Four of these hold the upper deck of a reception robot above its chassis, and the whole mast with screen, arms and head stands on that deck. Both are steel plates 4.76 mm thick, and their facing sides must lie 111 mm apart. Each plate has a 6.6 mm hole on the part's axis; the four axes form a rectangle of 244 by 152 mm. On its way up the part passes through 23 mm holes in two plastic covers. When a child hangs on the robot's hand, the worst-placed one is pressed with about 500 N and the opposite one pulled with about 300 N; a push at the shoulder adds 25 N sideways. Dry indoor use, 800 a year.

The length is the only size that matters here: four equal posts keep the deck level. So this is a plain bar, turned to 111 mm between square faces.

I take bright free-cutting steel of 19.05 mm. It needs no turning on the outside and leaves 2 mm all round in the 23 mm holes. Strength hardly counts: at the threaded ends about 257 mm² remain, and 500 N makes 2 MPa. The thickness gives a broad face against each plate, which resists rocking when the deck is pushed sideways.

Each end has an M6 thread 18 mm deep. An M6 x 20 screw through the 4.76 plate reaches 15 mm into it and doesn't bottom, so it clamps the plate. The drill runs 4 mm past the full thread to give the tap room. Both ends are alike, so the post can't be fitted upside down. Chamfers of 0.5 take off the burr, and zinc plating is enough indoors.

The model, in CadQuery:

```python
"""Post."""

import cadquery as cq

LEAD_IN = 0.5  # chamfer on the outer edge of each end
POST_D = 19.05
POST_L = 111
POST_TAP = 18


def tapped_hole(d, depth):
    """A blind thread on the Z axis, up from the origin, with its tap drill."""
    core = (d - PITCH[d]) / 2
    floor = depth + 4 * PITCH[d]
    return (
        cq.Workplane("XZ")
        .polyline([(0, 0), (d / 2, 0), (d / 2, depth), (core, depth), (core, floor), (0, floor + 0.6 * core)])
        .close()
        .revolve(360, (0, 0, 0), (0, 1, 0))
    )


PITCH = {2.5: 0.45, 3: 0.5, 4: 0.7, 5: 0.8, 6: 1, 8: 1.25, 10: 1.5}
d = POST_D
length = POST_L
thread = 6
depth = POST_TAP

hole = tapped_hole(thread, depth)

result = (
    cq.Workplane("XY")
    .circle(d / 2)
    .extrude(length)
    .edges("%CIRCLE")
    .chamfer(LEAD_IN)
    .cut(hole)
    .cut(hole.mirror("XY", (0, 0, length / 2)))
)
```
